We need a spacer that holds a rubber buffer above a wheel's swing arm, to end the arm's upward travel. It hangs from a 5 mm steel plate, held by an M4 × 16 screw from above through a 4.5 mm hole. Take the plate's underside as the datum. The buffer's seat must lie 47 mm below it. The buffer is 15 mm in diameter and 15 mm long, with an M4 × 10 stud pointing up.

When a wheel hits a sill, the buffer's lower face takes about 500 N upward and 58 N sideways. A coil spring stands alongside, so stay within 20 mm of the axis. It is dry inside the base. Each robot has two, so 200 a year.

The length is fixed at 47 mm, so the diameter is the main choice. The side force acts 62 mm below the plate and tilts the post by 58 × 0.062 = 3.6 N m. A 16 mm bar with 0.5 mm chamfers seats on a 7.5 mm radius, and the 500 N holds it flat with 500 × 0.0075 = 3.75 N m. A 10 mm bar would give only 2.25 N m and leave the rest to the M4 screw. The same 15 mm flat backs the whole buffer.

Aluminium 6061 bar is sawn, faced and tapped at both ends, which needs no tooling. Each M4 thread is 12 mm deep: the screw enters 11 mm and the stud 10 mm. About 17 mm of solid bar remains between the two drilled holes.

The model, in build123d:

```python
"""Stop post. It hangs from the spring bridge, a 5 mm steel plate, and carries the rubber buffer.
z = 0 is the buffer's seat; the plate's underside is at z = 47."""

import math
from build123d import *

BASE = (Align.CENTER, Align.CENTER, Align.MIN)
PITCH = {3: 0.5, 4: 0.7, 5: 0.8, 6: 1.0, 8: 1.25}  # ISO metric coarse
TAP_DRILL = {3: 2.5, 4: 3.3, 5: 4.2, 6: 5.0, 8: 6.8}
CHAMFER = 0.5


def sin(angle):
    return math.sin(math.radians(angle))


def tan(angle):
    return math.tan(math.radians(angle))


WALL = 3
BAND_Z = 103
BAND_H = 105
COVER_Z = 220
COVER_H = 70
COVER_TOP = COVER_Z + COVER_H
LID_T = 2
LID_Z = BAND_Z + BAND_H - WALL - LID_T
CHASSIS_Z = 80
CHASSIS_T = 6
CHASSIS_TOP = CHASSIS_Z + CHASSIS_T
PLATE_T = 5  # deck, spring bridge and neck plates
DECK_Z = 245
DECK_TOP = DECK_Z + PLATE_T
BRIDGE_Z = 178
POST_D = {4: 10, 6: 12, 8: 16}  # bar for each thread
BUFFER_POST = (47, 16)
FOOT_RISE = 36
FOOT_ARC = (6, 72)
FOOT_H = round(FOOT_RISE * (sin(FOOT_ARC[1]) - sin(FOOT_ARC[0])))
FOOT_TOP = COVER_TOP + FOOT_H
SLIP = 0.3  # round what slides into place
REAR_TRAY_T = 2
REAR_H = 44
REAR_TOP = REAR_H + SLIP


def blind_hole(drill, depth, bore=None, bore_depth=0):
    """The room of a drilled hole from z = 0 down, with its 118 degree point; bore is the thread or seat at its mouth."""
    mouth = [(bore / 2, 0), (bore / 2, -bore_depth), (drill / 2, -bore_depth)] if bore else [(drill / 2, 0)]
    with BuildPart() as part:
        with BuildSketch(Plane.XZ):
            Polygon((0, 0), *mouth, (drill / 2, -depth), (0, -depth - drill / 2 / tan(59)), align=None)
        revolve(axis=Axis.Z)
    return part.part


def tapped_hole(d, depth):
    """A blind thread, drilled three pitches deeper."""
    return blind_hole(TAP_DRILL[d], depth + 3 * PITCH[d], d, depth)


POSTS = {  # thread, length
    "deck": (8, DECK_Z - CHASSIS_TOP),
    "bridge": (6, BRIDGE_Z - CHASSIS_TOP),
    "band": (4, LID_Z - CHASSIS_TOP),
    "cover": (4, FOOT_TOP - WALL - DECK_TOP),
    "rear": (4, REAR_TOP - WALL - REAR_TRAY_T),
    "stop": (4, *BUFFER_POST),
}
POST_THREAD = {4: 12, 6: 14, 8: 18}


def post(thread, length, bar=None):
    """A round spacer, tapped at both ends."""
    with BuildPart() as part:
        Cylinder((bar or POST_D[thread]) / 2, length, align=BASE)
        chamfer(part.edges().filter_by(GeomType.CIRCLE), CHAMFER)
        with Locations(Pos(0, 0, length), Rot(180, 0, 0)):
            add(tapped_hole(thread, POST_THREAD[thread]), mode=Mode.SUBTRACT)
    return part.part


result = post(*POSTS["stop"])
```
